For the door of a benchtop oven we need a handle that one hand turns through 90° to latch it and then uses to pull it open; the latch takes about 0.9 N·m, and the hand should need no more than 50 N. It sits permanently on a 10 mm stainless spindle, knurled, with a groove 8.5 mm in diameter from 14 to 17 mm in front of the door's face and its end at 36 mm, and it runs on a 16 mm shim whose outer face is at 3.5 mm. Fingers must fit behind it, its position should show at a glance whether the door is latched, and it must survive 120 N on its outermost point, a warm door, a hot spindle end and alcohol; yearly need 400.

A bar across the spindle gives the hand leverage both ways and shows the latch's position. It is 85 mm long. With the fingers about 35 mm from the axis, 0.9 N·m takes some 25 N.

Bakelite conducts little heat, does not soften on a warm door and resists alcohol. It is compression moulded over the finished spindle, so it fills the knurl and the groove and cannot turn or pull off.

The bar is oval, 23 mm wide and 13 mm deep at the middle, and slimmer towards its rounded ends. Its back is 29.5 mm from the door, which leaves room for fingers. With 120 N on one end, the bar beside the hub sees 120 x 32 / 361 mm³, about 11 MPa.

The mould parts round the bar's widest line. The hub grows from 20 mm at the shim to 21 mm at the bar, which is its draft, and a 4 mm fillet eases the corner between them.

CAD program (build123d, mm):

```python
"""T handle."""

from build123d import *

ON, UNDER = (Align.CENTER, Align.CENTER, Align.MIN), (Align.CENTER, Align.CENTER, Align.MAX)
CAM_X = 17
CAM_T = 10
CAM_FLATS = 7
SPINDLE_D = 10
BUSH_FACE = 3
SHIM = 0.5
HUB_X = -BUSH_FACE - SHIM
GRIP_X, GRIP_L, GRIP_T, GRIP_W, HUB_D = -36, 85, 13, 23, 21


def turned(profile):
    """A solid round z, from (diameter, z) along its outside."""
    with BuildPart() as solid:
        with BuildSketch(Plane.XZ):
            Polygon((0, profile[0][1]), *[(d / 2, z) for d, z in profile], (0, profile[-1][1]), align=None)
        revolve(axis=Axis.Z)
    return solid.part


CAM_BACK = -CAM_X - CAM_T
SPINDLE_FIT = SPINDLE_D - 0.06
SPINDLE = [(4.8, CAM_BACK - 8), (6, CAM_BACK - 7.4), (6, CAM_BACK - 1), (4.7, CAM_BACK - 1), (4.7, CAM_BACK + 0.5), (SPINDLE_FIT, CAM_BACK + 0.5),
           (SPINDLE_FIT, 4), (SPINDLE_D, 5), (SPINDLE_D, 14), (8.5, 14), (8.5, 17), (SPINDLE_D, 17), (SPINDLE_D, 36)]


def make_latch_spindle():
    with BuildPart() as spindle:
        add(turned(SPINDLE))
        with Locations((0, 0, -CAM_X)), GridLocations(CAM_FLATS + 4, 0, 2, 1):
            Box(4, 10, CAM_T, align=UNDER, mode=Mode.SUBTRACT)
    return spindle.part


cored = True

tip = 5
with BuildPart() as handle:
    with BuildSketch():
        with BuildLine():
            back = ThreePointArc((tip - GRIP_L / 2, tip), (0, GRIP_T / 2), (GRIP_L / 2 - tip, tip))
            TangentArc(back @ 1, (GRIP_L / 2, 0), tangent=back % 1)
            TangentArc(back @ 0, (-GRIP_L / 2, 0), tangent=-(back % 0))
            Line((-GRIP_L / 2, 0), (GRIP_L / 2, 0))
        make_face()
    bar = revolve(axis=Axis.X, mode=Mode.PRIVATE).rotate(Axis.X, 90)
    with Locations(Pos(0, 0, -GRIP_X) * Rot(0, 0, 90)):
        add(scale(bar, (1, GRIP_W / GRIP_T, 1), mode=Mode.PRIVATE))
    with Locations((0, 0, -HUB_X)):
        Cone(HUB_D / 2 - 0.5, HUB_D / 2, HUB_X - GRIP_X, align=ON)
    fillet(handle.edges(Select.LAST).filter_by(GeomType.BSPLINE), 4)
    if cored:
        add(make_latch_spindle(), mode=Mode.SUBTRACT)  # moulded over the spindle's knurl and groove

result = handle.part
```
